This plate ties a drone's printed frame together below, under a 2.4 kg battery (108 N at touchdown), and cools 14 W of electronics in rain; 100 a year. From the middle, nose to −y, it takes M4 frame screws at (0,±210), (±104,±178), (±158,±110), (±132,0), (±132.3,±144), (±142,±99); 2.9 mm thread-forming wall screws at (±62,±98), (±94,±98), (±106,±30); M3 case screws at (−64±23,−40±33), (69±19,−42±28), (28±9,−56), (±30±12,137); and 4.2 mm board posts at (±40,14), (0,75), (±78,75). It passes 4 mm pegs at (±122,±164), paired along x, and (±138,±76), paired along y, whose spacing scatters by 0.54; 8.5 mm payload pads at (±116,±16); 7 mm dampers at (±28,−151±21); 2.5 mm ties at (−39,−130), (39,−172); a 14 mm grommet at (0,−151); 13 mm lenses at (±30,137); and a 6 mm switch at (16,−188).

Everything here is a hole in one plane, so the part is a flat sheet, laser cut. Aluminium 6061-T6, 1 mm thick, is stiff in its plane and spreads the electronics' heat.

The prints' length scatters, so of each pair of pegs one stands in a round 4.2 mm hole and the other in a slot of 4.2 × 5.6 mm that points at it. Slot and hole together take up 0.9 mm either way, against 0.54. The frame's M4 holes are 4.8 mm for the same reason.

The payload pads pass through 8.9 mm holes, with 0.2 mm of play all round.

Nine windows outside the walls save mass and leave strips between the frame's screws. Their corners have 6 or 10 mm radii. The edges of outline and windows are broken by 0.25 mm on both faces, because hands and leads touch them. The program draws these edges sharp, so the order must name the break. The sheet is anodised against the weather.

CAD program (build123d, mm):

```python
"""Floor."""

import math
from build123d import *

CAMERA_Y = -151
M3_CLEAR = 3.4
M4_COARSE = 4.8  # ISO 273 coarse, where the long prints of the frame are screwed to the floor
PRINT_PLAY = 0.2
BAY = Pos(104, 195) * Rot(0, 0, -30)  # middle of a slanted bay's outer edge: x along it, y outward
BAY_SEAM = 41
SIDE_SEAM = 90
LAP_SCREW = 9
PEG_D = 4
END_PEG = (122, 164)
SIDE_PEG = (138, 76)
PEG_SLOT = 5.6  # one peg of a sector stands in a hole, the other in a slot this long, which takes up the print's length
END_LAP = BAY * Pos(BAY_SEAM + LAP_SCREW, -30)
SIDE_LAP = Pos(142, SIDE_SEAM + LAP_SCREW) * Rot(0, 0, 90)
LID_SCREWS = ((0, 210, 90), (104, 178, 55), (158, 110, 0), (132, 0, 0))  # x, y, and an angle that has no effect on this plate
DAMPERS = [(x, y) for x in (-28, 28) for y in (-21, 21)]
DAMPER_NECK = 7
TIED = (1, 2)
TIE_SPAN = 11
SHEET = 1
FLOOR_EDGE = ((0, 220), (58, 197), (110, 187), (141, 151), (169, 112), (150, 88), (134, 48), (141, 0))  # a quarter's corners
FLOOR_WINDOWS = (((50, 105), (128, 105), (144, 120), (124, 137), (114, 160), (88, 177), (50, 190)), ((107, 38), (126, 38), (131, 68), (128, 86), (107, 86)))  # in each quarter
TAIL_WINDOW = (174, 60, 40)  # behind the sensors: y, width, length
HOLD_X = 100
HOLD_Y = 92
WALL_BOSS_OUT = 6
CROSS_BOSSES = (-94, -62, 62, 94)
SIDE_BOSSES = (-30, 30)
WALL_HOLES = [(x, s * (HOLD_Y + WALL_BOSS_OUT)) for s in (-1, 1) for x in CROSS_BOSSES] + [(s * (HOLD_X + WALL_BOSS_OUT), y) for s in (1, -1) for y in SIDE_BOSSES]
GROMMET_HOLE = 14
PAYLOAD_X = 116
PAYLOAD_Y = 16
PAYLOAD_PAD = 8.5
PAYLOAD_NUTS = [(x, y) for x in (PAYLOAD_X, -PAYLOAD_X) for y in (-PAYLOAD_Y, PAYLOAD_Y)]
POWER_Y = 45
BOARD_POST_D = 4.2
POWER_HOLES = ((-40, -31), (40, -31), (-78, 30), (0, 30), (78, 30))
CASES = {  # size, place on the floor, sockets on top
    "Autopilot": ((44, 84, 20), (-11, -41), {"rotor 1": (14, -17), "rotor 2": (14, 17), "rotor 3": (14, 34), "rotor 4": (-14, 34), "rotor 5": (-14, 17), "rotor 6": (-14, -17), "supply A": (0, 34), "supply B": (0, 17), "signals": (0, 0), "battery": (0, -17), "gimbal": (14, -34), "computer": (-14, 0), "rangefinder": (14, 0), "receiver": (0, -34)}),
    "Computer": ((56, 76, 18), (-64, -40), {"supply": (20, 30), "radio": (20, 15), "autopilot": (20, 0), "landing camera": (0, 30), "camera supply": (20, -22), "camera data": (20, -14)}),
    "Radio": ((48, 66, 14), (69, -42), {"supply": (-16, 26), "cut": (-16, 17), "computer": (-16, 8), "antenna 1": (14, 26), "antenna 2": (0, 26)}),
    "Gimbal driver": ((28, 40, 10), (28, -56), {"supply": (5, 14), "autopilot": (-5, 14), "inertial sensor": (0, 5), "pan motor": (5, -3), "pan encoder": (5, -11), "tilt motor": (-5, -3), "tilt encoder": (-5, -11)}),
    "Rangefinder": ((34, 22, 18), (30, 137), {"lead": (0, 0)}),
    "Landing camera": ((34, 22, 14), (-30, 137), {"lead": (0, 0)}),
}
CASE_INSET = 5
EYE_D = 14
SWITCH_AT = (16, -188)


def all_round(quarter):
    """A closed row of points from its quarter, which runs from the y axis to the x axis."""
    half = [*quarter, *((x, -y) for x, y in quarter[-2::-1])]
    return [*half, *((-x, y) for x, y in half[-2:0:-1])]


LID_HOLES = sorted({(sx * x, sy * y, (a if sx > 0 else 180 - a) * sy % 360) for x, y, a in LID_SCREWS for sx in (1, -1) for sy in (1, -1)})


def region(*corners):
    return Face(Wire.make_polygon([Vector(c) for c in corners]))


def case_holes(name):
    """Tapped holes in the bottom of a case: none in the autopilot's, four in the other large ones, two in the small."""
    x, y = (size / 2 - CASE_INSET for size in CASES[name][0][:2])
    return [] if name == "Autopilot" else [(a, b) for a in (-x, x) for b in ((-y, y) if y > 15 else (0,))]


def case_screws():
    return [(x + a, y + b) for name, (_, (x, y), _) in CASES.items() for a, b in case_holes(name)]


def four(x, y):
    return [(sx * x, sy * y) for sx in (1, -1) for sy in (1, -1)]


def opposite(x, y):
    return [(x, y), (-x, -y)]


END_LAPS, SIDE_LAPS = (four(lap.position.X, lap.position.Y) for lap in (END_LAP, SIDE_LAP))

with BuildPart() as floor:
    with BuildSketch() as plan:
        Polygon(*all_round(FLOOR_EDGE)[::-1], align=None)
        fillet(plan.vertices(), 8)
        for corners in FLOOR_WINDOWS:
            for sx, sy in four(1, 1):
                window = region(*((sx * x, sy * y) for x, y in corners[:: sx * sy]))
                add(window.fillet_2d(6, window.vertices()), mode=Mode.SUBTRACT)
        with Locations((0, TAIL_WINDOW[0])):
            RectangleRounded(*TAIL_WINDOW[1:], 10, mode=Mode.SUBTRACT)
        for diameter, places in (
            (M4_COARSE, [(x, y) for x, y, _ in LID_HOLES] + END_LAPS + SIDE_LAPS),
            (M3_CLEAR, WALL_HOLES + case_screws()),
            (PEG_D + PRINT_PLAY, opposite(*END_PEG) + opposite(SIDE_PEG[0], -SIDE_PEG[1])),
            (BOARD_POST_D, [(x, y + POWER_Y) for x, y in POWER_HOLES]),
            (DAMPER_NECK, [(x, y + CAMERA_Y) for x, y in DAMPERS]),
            (GROMMET_HOLE, [(0, CAMERA_Y)]),
            (EYE_D, [CASES[name][1] for name in ("Rangefinder", "Landing camera")]),
            (6.2, [SWITCH_AT]),
            (PAYLOAD_PAD + 2 * PRINT_PLAY, PAYLOAD_NUTS),
            (4, [(math.copysign(abs(DAMPERS[k][0]) + TIE_SPAN, DAMPERS[k][0]), DAMPERS[k][1] + CAMERA_Y) for k in TIED]),
        ):
            with Locations(*places):
                Circle(diameter / 2, mode=Mode.SUBTRACT)
        for angle, places in ((0, opposite(-END_PEG[0], END_PEG[1])), (90, opposite(*SIDE_PEG))):  # each slot points at its sector's round hole
            with Locations(*places):
                SlotOverall(PEG_SLOT, PEG_D + PRINT_PLAY, rotation=angle, mode=Mode.SUBTRACT)
    extrude(amount=SHEET)

result = floor.part
```
